This is the shaft of a 5.5 kW servo motor. All places are along the axis from the mounting face, plus toward the output.

- Output: 42 h6 from 113 to 3, key 12 x 8 x 90, M16 thread in the end.
- Front bearing: bore 45, from -10.5 to -35.5, fitted from the front.
- Rotor: sheets of 50 bore from -45 to -185, each with a tongue 10 wide and 2.5 high, between two 6 mm rings shrunk on. Everything comes on from the rear, and the stack's length may vary by 1 mm.
- Brake hub: bore 42, from -192 to -222, key 12 x 8 x 28, retaining ring behind.
- Rear bearing: bore 35, from -259 to -280, retaining ring behind.
- Encoder hub: at the tail, up to -296, centred without play, M4 screw.

Loads: 87.6 N m peak, 89 N m from the brake, 1760 N across the output's tip, 590 N along. We need 3,000 a year.

The diameters follow the order of assembly: from a 54 mm collar they step down both ways, so each piece passes over the smaller steps to its own seat. The collar is only 3.5 mm long. The front bearing stops on one side of it and the first rotor ring on the other.

Bending is worst near the output's root: 1760 N x 110 mm on 42 mm gives 27 MPa, and the peak torque adds 6 MPa of shear. C45 needs no hardening for that. I turn it from bar and grind the seats and the tail between centres.

The rotor's seat is 153 mm long for 152 mm of sheets and rings, so the last ring can stop where the pressed stack ends. All three keyways face the same way and are milled in one set-up. The sheets' groove runs out into the 42 mm step behind.

The tail is a 1:10 taper, 10 mm at its large end, which centres the encoder hub without play.

CAD program (FreeCAD, mm):

```python
"""Shaft. z = 0 in the mounting face. Its three keyways lie toward +X."""

import FreeCAD as App
import Part
from FreeCAD import Vector
from math import radians, tan

PITCH = {3: 0.5, 4: 0.7, 5: 0.8, 6: 1.0, 8: 1.25, 10: 1.5, 16: 2.0}
TAP_DRILL = {3: 2.5, 4: 3.3, 5: 4.2, 6: 5.0, 8: 6.8, 10: 8.5, 16: 14.0}
DRILL_POINT = 140
DRILL_PAST = 2  # pitches of drilled hole under a thread
LEAD_IN = 0.5
FLANGE_T = 18
FRONT_BORE_FLOOR = -8
FRAME_L = 194
FRAME_FRONT = -FLANGE_T
FRAME_REAR = FRAME_FRONT - FRAME_L
SHEET_T, SHEETS, CORE_FRONT = 0.5, 280, -45
CORE_L = SHEET_T * SHEETS
CORE_REAR = CORE_FRONT - CORE_L
CORE_SEAT_D = 50
TONGUE_W = 10
TONGUE_H = 2.5
BALANCE_T = 6
STACK_ROOM = 1  # the core's seat is longer by this than the stack with its plates
FRONT_BEARING = (45, 100, 25, 17.5)
REAR_BEARING = (35, 80, 21, 13.5)
WAVE_FITTED = 2.5
FRONT_BEARING_Z = FRONT_BORE_FLOOR - WAVE_FITTED - FRONT_BEARING[2]
HUB_RING, BEARING_RING = (39.5, 1.75, 1.85, 4.5), (33, 1.5, 1.6, 3.9)  # DIN 471: groove, thickness, groove width, back
HOUSING_FLOOR = -47
BRAKE_HUB_L = 30
BRAKE_HUB_Z = CORE_REAR - BALANCE_T - STACK_ROOM - BRAKE_HUB_L  # between a shoulder of its own and its ring
BODY_Z = FRAME_REAR + HOUSING_FLOOR
SHAFT_D, SHAFT_END, SHAFT_USABLE, SHAFT_CHAMFER = 41.99, 113, 110, 1
KEY_W = 12
KEY_H = 8
KEY_SEAT = 5
KEY_TIGHT = 0.03
OUTPUT_KEY_L = 90
OUTPUT_KEY_Z = 63
HUB_KEY_L = 28
HUB_KEY_Z = BRAKE_HUB_Z + BRAKE_HUB_L / 2
END_THREAD, END_SINK = 32, 19  # M16
COLLAR_D, BEARING_TIGHT = 54, 0.012
TAIL_D, TAIL_TAPER, TAIL_SHOULDER, TAIL_END, TAIL_THREAD, TAIL_SINK = 10, 1 / 10, -284.5, -296, 12, 5.5  # the taper centres the code hub without play
REAR_BEARING_Z = BODY_Z - REAR_BEARING[2]
SHAFT_STEPS = [
    (SHAFT_D, SHAFT_END, SHAFT_END - SHAFT_USABLE),
    (FRONT_BEARING[0] + BEARING_TIGHT, SHAFT_END - SHAFT_USABLE, FRONT_BEARING_Z),
    (COLLAR_D, FRONT_BEARING_Z, CORE_FRONT + BALANCE_T),
    (CORE_SEAT_D, CORE_FRONT + BALANCE_T, BRAKE_HUB_Z + BRAKE_HUB_L),
    (SHAFT_D, BRAKE_HUB_Z + BRAKE_HUB_L, BODY_Z),
    (REAR_BEARING[0] + BEARING_TIGHT, BODY_Z, TAIL_SHOULDER),
]
RING_GROOVES = [(HUB_RING, BRAKE_HUB_Z), (BEARING_RING, REAR_BEARING_Z)]


def turned(*points):
    """A half section of points (r, z), revolved about Z."""
    corners = [Vector(r, 0, z) for r, z in points]
    face = Part.Face(Part.makePolygon(corners + corners[:1]))
    return face.revolve(Vector(0, 0, 0), Vector(0, 0, 1), 360)


def ring(bore, outside, z0, z1):
    outer = Part.makeCylinder(outside / 2, z1 - z0, Vector(0, 0, z0))
    return outer.cut(Part.makeCylinder(bore / 2, z1 - z0, Vector(0, 0, z0)))


def drilled_depth(size, thread):
    return thread + DRILL_PAST * PITCH[size]


def blind_hole(d, depth):
    """A drilled hole with its point, from z = 0 downward."""
    return turned((0, 1), (d / 2, 1), (d / 2, -depth), (0, -depth - d / 2 / tan(radians(DRILL_POINT / 2))))


def tapped_hole(size, thread):
    """A blind thread over its drilled hole, from z = 0 downward."""
    hole = blind_hole(TAP_DRILL[size], drilled_depth(size, thread))
    return hole.fuse(Part.makeCylinder(size / 2, thread + 1, Vector(0, 0, -thread)))


def keyway(floor, z, length, width):
    """A round-ended slot along Z, from x = floor outward."""
    r = width / 2
    low, high = z - length / 2, z + length / 2
    a, b = Vector(floor, -r, low + r), Vector(floor, -r, high - r)
    c, d = Vector(floor, r, high - r), Vector(floor, r, low + r)
    outline = Part.Wire([
        Part.LineSegment(a, b).toShape(),
        Part.Arc(b, Vector(floor, 0, high), c).toShape(),
        Part.LineSegment(c, d).toShape(),
        Part.Arc(d, Vector(floor, 0, low), a).toShape(),
    ])
    return Part.Face(outline).extrude(Vector(KEY_H, 0, 0))


def tail_radius(z):
    return (TAIL_D - TAIL_TAPER * (TAIL_SHOULDER - z)) / 2


TAIL = [*[(tail_radius(z), z) for z in (TAIL_SHOULDER, TAIL_END + LEAD_IN)], (tail_radius(TAIL_END) - LEAD_IN, TAIL_END)]
GROOVE_END = BRAKE_HUB_Z + BRAKE_HUB_L
KEYWAYS = [
    (SHAFT_D / 2 - KEY_SEAT, OUTPUT_KEY_Z, OUTPUT_KEY_L, KEY_W - KEY_TIGHT),
    (CORE_SEAT_D / 2 - TONGUE_H - 0.2, (CORE_FRONT + GROOVE_END) / 2, CORE_FRONT - GROOVE_END + TONGUE_W, TONGUE_W),
    (SHAFT_D / 2 - KEY_SEAT, HUB_KEY_Z, HUB_KEY_L, KEY_W - KEY_TIGHT),
]

profile = [(0, SHAFT_END)]
for k, (d, front, rear) in enumerate(SHAFT_STEPS):
    a = SHAFT_CHAMFER if k == 0 else LEAD_IN if d > SHAFT_STEPS[k - 1][0] else 0
    b = LEAD_IN if k + 1 == len(SHAFT_STEPS) or d > SHAFT_STEPS[k + 1][0] else 0
    profile += [(d / 2 - a, front), (d / 2, front - a)] if a else [(d / 2, front)]
    profile += [(d / 2, rear + b), (d / 2 - b, rear)] if b else [(d / 2, rear)]
shaft = turned(*profile, *TAIL, (0, TAIL_END))

for (groove, _, width, _), z in RING_GROOVES:
    shaft = shaft.cut(ring(groove, COLLAR_D, z - width, z))
for floor, z, length, width in KEYWAYS:
    shaft = shaft.cut(keyway(floor, z, length, width))

front_end = App.Placement(Vector(0, 0, SHAFT_END), App.Rotation())
rear_end = App.Placement(Vector(0, 0, TAIL_END), App.Rotation(Vector(1, 0, 0), 180))
for place, size, thread, sink in ((front_end, 16, END_THREAD, END_SINK), (rear_end, 4, TAIL_THREAD, TAIL_SINK)):
    sink_depth = sink / 2 / tan(radians(30))
    centre = Part.makeCone(0, sink / 2, sink_depth, Vector(0, 0, -sink_depth))
    for tool in (tapped_hole(size, thread), centre):
        shaft = shaft.cut(tool.transformed(place.toMatrix()))

result = shaft.removeSplitter()
Part.show(result)
```
